Your part is the palm of a humanoid's left hand. It carries five digits and 2.5 kg, pressing at z = -60. Datum: wrist centre; fingers point to -z, thumb to +x, back of the hand to +y.

Finger axes lie at x/z 27/-92, 9/-95, -9/-92 and -27/-86, and the thumb's at 59/-73, splayed 25 degrees and turned 55. Each root has a servo with a body 11.6 x 10 mm, from 9 to 18 mm behind its axis, and up to 1 N m. Fingers are 17 mm wide and curl 90 degrees.

A metal tongue from the wrist, 26 wide and 4 thick, centred on y = 0, ends at z = -40 with 3.4 mm holes at x = ±7, z = -34. A separate back cover closes the hand from y = 0 and takes the screws. The heel turns in a socket of 26.7 mm radius. A 54 x 14 mm circuit board sits at z = -51, its underside at y = -5, with holes at x = ±16, z = -48. 60 a year.

The four finger beds lie parallel, but the thumb's is splayed and turned; with the screw wells, the hollow heel and the curved outside, this small body would take many set-ups to mill. Printed in PA12 powder, they come with the shape.

Each bed is 11.8 x 10.2 mm, 0.1 mm larger all round than the servo, which is glued in; the back cover forms the other half of the four finger beds. In front of each, a slot lets the finger's 17 mm root swing. The thumb's root belongs wholly to this part, not split with the back cover, so its servo sits in one solid piece.

The heel is a ball of 26 mm radius, which leaves 0.7 mm in the socket; it is hollow, with a 1.7 mm wall, to clear the wrist. The tongue lies in the hollow of the hand, clamped between 9 mm posts on this part and on the cover, which end 4 mm apart. The screws enter from the palm through sunk wells. Two 5 mm posts with 1.7 mm holes carry the board.

CAD program (build123d, mm):

```python
"""Palm left."""

import math
from functools import cache
from build123d import *

X, Y, Z = Vector(1, 0, 0), Vector(0, 1, 0), Vector(0, 0, 1)
CLEAR = {2: 2.2, 2.5: 2.7, 3: 3.4, 4: 4.5, 5: 5.5, 6: 6.6}  # ISO 273
TAPPING_PILOT = 2.3
POST_D, WELL_D, WELL_FLOOR = 10, 6.4, 2.5  # screw posts in the shells
PALM_BOARD_Z = -51
PALM_BOARD_Y = -5
PALM_BOARD_HOLES = [(-16, 3), (16, 3)]
FINGER_W = 17
KNUCKLES = [(27, -92), (9, -95), (-9, -92), (-27, -86)]
THUMB_ROOT = (59, 0, -73)
THUMB_SPREAD = 25
THUMB_TWIST = -55
SERVO_BODY = 11.6
SERVO_T = 10
SERVO_NECK = 9
SERVO_L = 18
WRIST_BALL_R = 26
HAND_BACK = [(-60, 0), (80, 0), (80, -38), (40, -57), (40, -100), (-60, -100)]  # the root of the thumb belongs to the palm
PALM_SCREWS = [(-7, -34), (7, -34)]
PALM_ROWS = [(-88, -37, 37, -10, 10, 4), (-76, -38, 45, -12, 13, 3.8), (-61, -37, 63, -14, 15, 3.4), (-45, -34, 59, -15, 15, 3.2), (-28, -31, 49, -15, 15, 2.7), (-12, -25, 27, -12, 12, 2.2)]
CUT, KEEP = Mode.SUBTRACT, Mode.INTERSECT
UP = (Align.CENTER, Align.CENTER, Align.MIN)


def outline(corners):
    """A sketch through corners (u, v) or (u, v, radius)."""
    with BuildSketch() as sketch:
        Polygon(*[c[:2] for c in corners], align=None)
        for u, v, radius in (c for c in corners if len(c) > 2 and c[2]):
            fillet(sketch.vertices().sort_by_distance((u, v, 0))[0], radius)
    return sketch.sketch


def oblong(u0, u1, v0, v1, radius=0):
    return outline([(u0, v0, radius), (u1, v0, radius), (u1, v1, radius), (u0, v1, radius)])


def prism(sketch, axis, start, end, mode=Mode.ADD, at=Location()):
    """Extrudes a sketch along "x" (drawn in y, z), "y" (in x, z) or "z" (in x, y) of the frame at."""
    plane, way = {"x": (Plane.YZ, X), "y": (Plane.XZ, Y), "z": (Plane.XY, Z)}[axis]
    extrude(at * Pos(way * start) * plane.location * sketch, end - start, dir=toward(at, way), mode=mode)


def point(frame, at):
    return (frame * Pos(Vector(at))).position


def toward(frame, way):
    return point(frame, way) - frame.position


def rounds(points, way, d, length, mode=Mode.ADD, at=Location()):
    """Cylinders that start at the points and run along way."""
    with Locations(*[at * Plane(p, z_dir=way).location for p in points]):
        Cylinder(d / 2, length, align=UP, mode=mode)


def holes(points, way, d, depth, at=Location()):
    rounds(points, way, d, depth, CUT, at)


def wells(points, way, reach=150):
    """Screw wells in a shell's posts, which stand on the points and run out along way."""
    holes(points, way, CLEAR[3], WELL_FLOOR)
    holes([Vector(p) + way * WELL_FLOOR for p in points], way, WELL_D, reach)


def even(rows, count):
    """Rows at even steps, on curves that pass through the given ones and never overshoot them."""
    steps = [math.hypot(b[0] - a[0], max(abs(v - u) for u, v in zip(a[1:5], b[1:5]))) for a, b in zip(rows, rows[1:])]
    rates = [[(v - u) / h for u, v in zip(a, b)] for a, b, h in zip(rows, rows[1:], steps)]
    slopes = [rates[0], *([2 * p * q / (p + q) if p * q > 0 else 0 for p, q in zip(a, b)] for a, b in zip(rates, rates[1:])), rates[-1]]
    out = []
    for i in range(count):
        s, k = i * sum(steps) / (count - 1), 0
        while k < len(steps) - 1 and s > steps[k]:
            s, k = s - steps[k], k + 1
        t, h = s / steps[k], steps[k]
        out.append([(1 + 2 * t) * (1 - t) ** 2 * a + t * (1 - t) ** 2 * h * p + t * t * (3 - 2 * t) * b + t * t * (t - 1) * h * q for a, b, p, q in zip(rows[k], rows[k + 1], slopes[k], slopes[k + 1])])
    return out


def cross_section(z, back, front, right, left, fullness):
    """A rounded section at height z: fullness 2 is an ellipse, 6 nearly square."""
    points = []
    for k in range(28):
        c, s = math.cos(t := math.pi * (1 + (2 * k + 1) / 28)), math.sin(t)
        r = (abs(c) ** fullness + abs(s) ** fullness) ** (-1 / fullness)
        points.append(Vector((back + front + (front - back) * r * c) / 2, (right + left + (left - right) * r * s) / 2, z))
    return Wire([Edge.make_spline(points, periodic=True, parameters=list(range(29)))])


def skin(rows, wall=0, closed=(False, False), count=18):
    """A smooth solid lofted through rows. With wall: the room inside it, which runs out of the bottom and top unless closed."""
    laid = even(rows, count)
    if wall:
        fine = even(rows, 1500)
        low, high = rows[0][0] + wall * closed[0], rows[-1][0] - wall * closed[1]
        inside = [r for r in fine if low - 1e-6 <= r[0] <= high + 1e-6]
        laid = []
        for row in (inside[round(k * (len(inside) - 1) / (count - 1))] for k in range(count)):
            near = [(r, math.sqrt(wall ** 2 - (r[0] - row[0]) ** 2)) for r in fine if abs(r[0] - row[0]) < wall]
            laid.append([row[0], *(max(r[i] + w for r, w in near) if i % 2 else min(r[i] - w for r, w in near) for i in range(1, 5)), row[5]])
        for end, inner, shut, way in ((laid[0], laid[1], closed[0], -1), (laid[-1], laid[-2], closed[1], 1)):
            share = 0 if shut else way * 0.2 / (end[0] - inner[0])
            end[:5] = [a + (a - b) * share for a, b in zip(end[:5], inner)]
    return Solid.make_loft([cross_section(*row) for row in laid])


def keep_between(axis, start, end):
    prism(oblong(-2000, 2000, -2000, 2000), axis, start, end, KEEP)


def across(points, y=0):
    return [(x, y, z) for x, z in points]


DIGIT_ROOTS = [Pos(x, 0, z) for x, z in KNUCKLES] + [Pos(THUMB_ROOT) * Rot(0, -THUMB_SPREAD, 0) * Rot(0, 0, THUMB_TWIST)]


def servo_pocket(at):
    """The bed of a finger servo whose output lies at the frame's origin."""
    prism(oblong(-SERVO_BODY / 2 - 0.1, SERVO_BODY / 2 + 0.1, -SERVO_T / 2 - 0.1, SERVO_T / 2 + 0.1), "z", -2, SERVO_L, CUT, at)


@cache
def palm():
    with BuildPart() as hand:
        add(skin(PALM_ROWS, count=14))
        Sphere(WRIST_BALL_R, rotation=(0, 0, 100))
        keep_between("z", -100, -2)
        prism(oblong(-FINGER_W / 2, FINGER_W / 2, -9, 9, 5), "z", 5, SERVO_L + 6, at=DIGIT_ROOTS[4])
        Sphere(WRIST_BALL_R - 1.7, mode=CUT)
        prism(outline([(-14, -14), (-15, -30), (-29, -43), (-32, -67), (-17, -67), (-17, -73), (35, -73), (39, -58), (52, -52), (52, -42), (26, -22), (14, -14)]), "y", -7, 6, CUT)
        rounds(across(PALM_SCREWS, -8), Y, POST_D - 1, 16)
        prism(oblong(-14, 14, -41, -20), "y", -2, 2, CUT)
        rounds([(x, -8, PALM_BOARD_Z + z) for x, z in PALM_BOARD_HOLES], Y, 5, 8 + PALM_BOARD_Y)
        for root in DIGIT_ROOTS:
            prism(oblong(-FINGER_W / 2 - (6 if root is DIGIT_ROOTS[3] else 0.8), FINGER_W / 2 + (12 if root in (DIGIT_ROOTS[0], DIGIT_ROOTS[4]) else 0.8), -32, 20), "z", -30, SERVO_NECK + 0.5, CUT, root)
            servo_pocket(root)
            prism(oblong(-SERVO_BODY / 2 - 0.8, SERVO_BODY / 2 + 0.8, -4.5, 4.5), "z", SERVO_L - 1, SERVO_L + 11, CUT, root)
    return hand.part


@cache
def make_palm(side):
    """The left hand's palm (-1) and back (1), which close on the palm frame's tongue."""
    with BuildPart() as half:
        add(palm())
        prism(outline(HAND_BACK), "y", 0, 50, KEEP if side > 0 else CUT)
        if side < 0:
            wells(across(PALM_SCREWS, -2), -Y)
            holes([(x, PALM_BOARD_Y, PALM_BOARD_Z + z) for x, z in PALM_BOARD_HOLES], -Y, 1.7, 6)
        else:
            holes(across(PALM_SCREWS, 2), Y, TAPPING_PILOT, 8.5)
    return half.part


result = make_palm(-1)
```
